This is the lower case of a field strength meter that rides on a drone's back. The aircraft sells 200,000 a year, but the meter is an add-on with one tray each, ordered a few hundred at a time. Measure in mm from the middle of the underside: x forward, y left, z up.

- Computer: 65 x 30, underside at z = 3.6, held by M2.5 countersunk screws from below on 58 x 23.
- Second board: 65 x 31.5, from y = -16.5 to 15, top at z = 17.6.
- Card: 11 wide, pulled out rearward at y = 2, z = 5.3.
- Right side: a switch knob at x = -18, z = 19.9, moving 2; a micro-USB socket at x = -3.5, on the second board.
- Front: a terminal 10 wide, from x = 21 to 29, wires at z = 21.8.
- Lid: 1.4 thick, its top at z = 27. It has to open without tools.

A foam tape, 56 x 18, holds the tray. The boards give off over 1 W, in sun up to 40 °C.

For a few hundred at a time a mould makes no sense, so the tray is printed in PETG, standing on its floor.

It is 70 x 37 mm outside and 25.6 mm high, with 1.3 mm walls. That leaves 1.2 mm at each end of the boards. Four 6 mm bosses rise from the 1.2 mm floor to carry the computer. Their holes are countersunk from below, so the screw heads stay clear of the tape.

Rows of vents run round the walls. Each is only 3 x 1.4 mm, so the printer bridges it without support.

- The right wall has a 5 mm slot for the switch, open at the top so that the board drops in with the knob in place, and a window for the plug. The window is 11.2 x 9 mm, from z = 14.5 to 23.5, because the plug's moulded grip is commonly 7 to 8.5 mm high. A window 5 mm high would pass the metal shell but stop the grip on the wall, up to 2 mm in front of the socket, and the plug might not seat. The three vents that the window would run into, at x = -10, -5 and 0, are left out of the right wall. The lid's lip hangs inside this wall down to z = 22.4 and would cover the top 1.1 mm of the window, so I ask the lid's designer to notch the lip there, 11.2 mm wide about x = -3.5 and up to z = 23.5.
- The rear wall has a card slot, tall enough for a finger nail.
- A notch 11 mm wide in front frees the terminal.

Four short grooves near the rim take beads on the lid, and a nail notch opens it.

CAD program (CadQuery, mm):

```python
"""Meter tray."""

import math
import cadquery as cq

METER_L, METER_W, METER_H, METER_R, METER_WALL, LID_T = 70, 37, 27, 4, 1.3, 1.4
VENT, VENT_PITCH, VENT_ROWS = (3, 1.4), 5, (4.4, 8.8, 13.2, 17.6)
PI_SIZE, PI_HOLES, PI_Z = (65, 30, 1.4), (58, 23), 3.6  # the single-board computer's standard pattern
STANDOFF_H, DETECTOR_T = 11, 1.6
DETECTOR_Z = PI_Z + PI_SIZE[2] + STANDOFF_H
NOTCH_W = 11
NOTCH_FROM = 18.5
METER_SWITCH = (-18, -14)
SLIDER_Z = 2.3
SLIDER_SLOT = 5
METER_USB_X = -3.5
CARD_AT = (-35, 2, 1.7)


def block(x0, x1, y0, y1, z0, z1):
    return cq.Workplane(origin=(x0, y0, z0)).box(x1 - x0, y1 - y0, z1 - z0, centered=False)


def pi_holes():
    return [(sx * PI_HOLES[0] / 2, sy * PI_HOLES[1] / 2) for sx in (1, -1) for sy in (1, -1)]


def lid_catches(grow=0):
    """Beads on the lid's lip, and with some play the grooves that take them."""
    y, z = METER_W / 2 - METER_WALL, METER_H - LID_T - 2.2
    bead = [
        (y - 0.3, z - 0.9 - grow),
        (y + 0.35 + grow, z + 0.2 - grow),
        (y + 0.35 + grow, z + 0.4),
        (y - 0.3, z + 0.4 + (0.65 + grow) / math.tan(math.radians(40))),  # 40 degree return face
    ]
    catches = cq.Workplane()
    for x in (-25, 14):
        catch = cq.Workplane("YZ", origin=(x, 0, 0)).polyline(bead).close().extrude(3 + grow, both=True)
        catches = catches.add(catch).add(catch.mirror("XZ"))
    return catches


top, board = METER_H - LID_T, DETECTOR_Z + DETECTOR_T

tray = (
    cq.Workplane()
    .box(METER_L, METER_W, top, centered=(True, True, False))
    .edges("|Z").fillet(METER_R)
    .faces("<Z").edges().chamfer(0.6)
)
cavity = (
    cq.Workplane(origin=(0, 0, 1.2))
    .box(METER_L - 2 * METER_WALL, METER_W - 2 * METER_WALL, top - 1.2, centered=(True, True, False))
    .edges("|Z").fillet(METER_R - METER_WALL)
)
tray = tray.cut(cavity)

tray = tray.union(cq.Workplane(origin=(0, 0, 1)).pushPoints(pi_holes()).circle(3).extrude(PI_Z - 1))
screw = (
    cq.Workplane("XZ")
    .polyline([(0, 0), (2.5, 0), (2.5, 0.2), (1.4, 1.3), (1.4, PI_Z), (0, PI_Z)])
    .close()
    .revolve(360, (0, 0, 0), (0, 1, 0))
)
for x, y in pi_holes():
    tray = tray.cut(screw.translate((x, y, 0)))

both_walls, left_wall, front_end, back_end = [], [], [], []
for row, z in enumerate(VENT_ROWS):
    for k in range(-6, 7):
        at = (k + row % 2 / 2) * VENT_PITCH
        centre = (at, z + VENT[1] / 2)
        if abs(at) < METER_L / 2 - METER_R - 1.5:
            # where the switch slot or the plug window takes a vent's place in the right wall
            ported = (z > board - 2 and -24 < at < 5) or (z > board - 5 and abs(at - METER_USB_X) < 7)
            (left_wall if ported else both_walls).append(centre)
        if abs(at) < METER_W / 2 - METER_R - 1.5:
            front_end.append(centre)
            if row or abs(at - CARD_AT[1]) > 9:
                back_end.append(centre)
front_end += [(at, 22 + VENT[1] / 2) for at in (-2 * VENT_PITCH, 2 * VENT_PITCH)]

tray = (
    tray
    .cut(cq.Workplane("XZ").pushPoints(both_walls).rect(*VENT).extrude(METER_W, both=True))
    .cut(cq.Workplane("XZ").pushPoints(left_wall).rect(*VENT).extrude(-METER_W))
    .cut(cq.Workplane("YZ", origin=(33, 0, 0)).pushPoints(front_end).rect(*VENT).extrude(METER_L - 33))
    .cut(cq.Workplane("YZ", origin=(-33, 0, 0)).pushPoints(back_end).rect(*VENT).extrude(33 - METER_L))
)
for catch in lid_catches(0.2).vals():
    tray = tray.cut(cq.Workplane(obj=catch))

tray = tray.cut(block(NOTCH_FROM, METER_L, -NOTCH_W / 2, NOTCH_W / 2, board + 2.6, top))
switch_x, switch_y = METER_SWITCH
tray = tray.cut(
    block(switch_x - SLIDER_SLOT / 2, switch_x + SLIDER_SLOT / 2, switch_y - 9, switch_y, board + SLIDER_Z - 1.4, top)
)
tray = tray.cut(
    block(-METER_L, -33, CARD_AT[1] - 5.8, CARD_AT[1] + 5.8, PI_Z - 0.4, PI_Z + 4.2)
)  # for the card and a finger nail
tray = tray.cut(block(-METER_L, -33, -6, 6, top - 1.4, top))  # nail notch under the lid
tray = tray.cut(
    block(METER_USB_X - 5.6, METER_USB_X + 5.6, -METER_W, -10, board - 3.1, board + 5.9)
)  # takes a micro-USB plug with its moulded grip

result = tray
```
